- Fixed part of an outrunner motor on a seagoing drone; carries stator and bearings, and runs wet.
- Datum: the mounting face, z = 0, on the motor's axis.
- Below: a flat seat with a centring ring 8.8 mm outside and 0.8 high, notched for water. Four M3 screws from below reach 4 mm past the face, at radius 9.5 (45°, 225°) and 12.5 (135°, 315°).
- Stator: bore 12, from z = 7.5 to 16.5.
- Two bearings 4 x 9 x 4, the lower at z = 2.2 to 6.2, the upper ending at 18.5.
- A shaft clip 7 mm across is pushed in sideways at z = 1.3 to 1.9.
- The leads leave toward 180° in a sleeve 7.6 x 3, centred at z = 2.1.
- The rotor, 42 mm outside, turns above z = 4.5.
- Thrust 20 N upward, torque 0.39 N·m.
- 16,000 a year.

Both bearings and the stator must share one axis, so the part is a turned flange with a tube. Aluminium 6061, anodised against salt, keeps it light.

The flange is 41 mm across and 4 thick, 0.5 below the rotor, and gives the M3 screws their full 4 mm of thread. The tube is 11.96 mm outside for the stator, which rests on a shoulder at 7.5. The bearing seats are 9.02 mm, with room for retaining compound. Between them the bore narrows to 7.8, and the lower bearing pushes up against that step: 20 N on 16 mm² is little over 1 MPa.

Water must get out. Seven notches, 4.4 mm wide, cut the rim above z = 2.2, and a gully 0.9 deep runs under the flange from bore to rim. On the other side a bay 7.4 wide and 2 high lets the clip slide in. It opens into the 8 mm notch for the leads.

The model, in CadQuery:

```python
"""Motor base."""

from math import cos, radians, sin
import cadquery as cq


def polar(r, angle):
    return r * cos(radians(angle)), r * sin(radians(angle))


BASE_D = 41
BASE_T = 4
STATOR_SEAT = 7.5
TUBE_D = 12
TUBE_TOP = 18.5
MOTOR_HOLES = [polar(r, a) for r, a in ((9.5, 45), (12.5, 135), (9.5, 225), (12.5, 315))]  # standard 19 x 25 motor foot, M3
BEARING_D = 9
BEARING_W = 4
LOWER_BEARING = 2.2
BEARING_SEAT = BEARING_D + 0.02  # room for the retaining compound
CLIP_OUTSIDE = 7
DRAINS, DRAIN_W, DRAIN_R, DRAIN_Z = (0, 45, 90, 135, 225, 270, 315), 4.4, 18.8, 2.2
SLEEVE_W = 7.6
GULLY_W, GULLY_H, CLIP_BAY_H = 4.4, 0.9, 2  # they open the room under the lower bearing to both sides


def turned(*profile):
    """A solid of revolution about z through (radius, height) points."""
    return cq.Workplane("XZ").polyline(profile).close().revolve(360, (0, 0), (0, 1))


def rounded(w, h, r, x, height):
    """A block on the ground with rounded upright edges, centred on (x, 0)."""
    return cq.Workplane("XY").center(x, 0).rect(w, h).extrude(height).edges("|Z").fillet(r)


def base_notch():
    """The notch in the motor's flange for its leads."""
    return rounded(21, SLEEVE_W + 0.4, 2.2, -20, TUBE_TOP)


def base_gullies():
    """Under the flange: the gully from the bore to the rim, and the bay through which the shaft's clip slides in."""
    gully = rounded(BASE_D / 2 + 4, GULLY_W, 2.1, BASE_D / 4 + 1, GULLY_H)
    clip_bay = rounded(14, CLIP_OUTSIDE + 0.4, 2.1, -7, CLIP_BAY_H)
    return gully, clip_bay


seat, tube = BEARING_SEAT / 2, TUBE_D / 2 - 0.02
base = turned((seat + 0.3, 0), (BASE_D / 2 - 1, 0), (BASE_D / 2, 1), (BASE_D / 2, BASE_T), (7, BASE_T), (7, STATOR_SEAT), (tube, STATOR_SEAT),
              (tube, TUBE_TOP - 0.4), (tube - 0.4, TUBE_TOP), (seat + 0.3, TUBE_TOP), (seat, TUBE_TOP - 0.3), (seat, TUBE_TOP - BEARING_W),
              (3.9, TUBE_TOP - BEARING_W), (3.9, LOWER_BEARING + BEARING_W), (seat, LOWER_BEARING + BEARING_W), (seat, 0.3))
base = base.cut(base_notch())

drain = cq.Workplane("XY", origin=(DRAIN_R + 3, 0, DRAIN_Z)).slot2D(6 + DRAIN_W, DRAIN_W).extrude(BASE_T)
for a in DRAINS:
    base = base.cut(drain.rotate((0, 0, 0), (0, 0, 1), a))

for gully in base_gullies():
    base = base.cut(gully)

base = base.cut(cq.Workplane("XY").pushPoints(MOTOR_HOLES).circle(3 / 2).extrude(BASE_T))

result = base
```
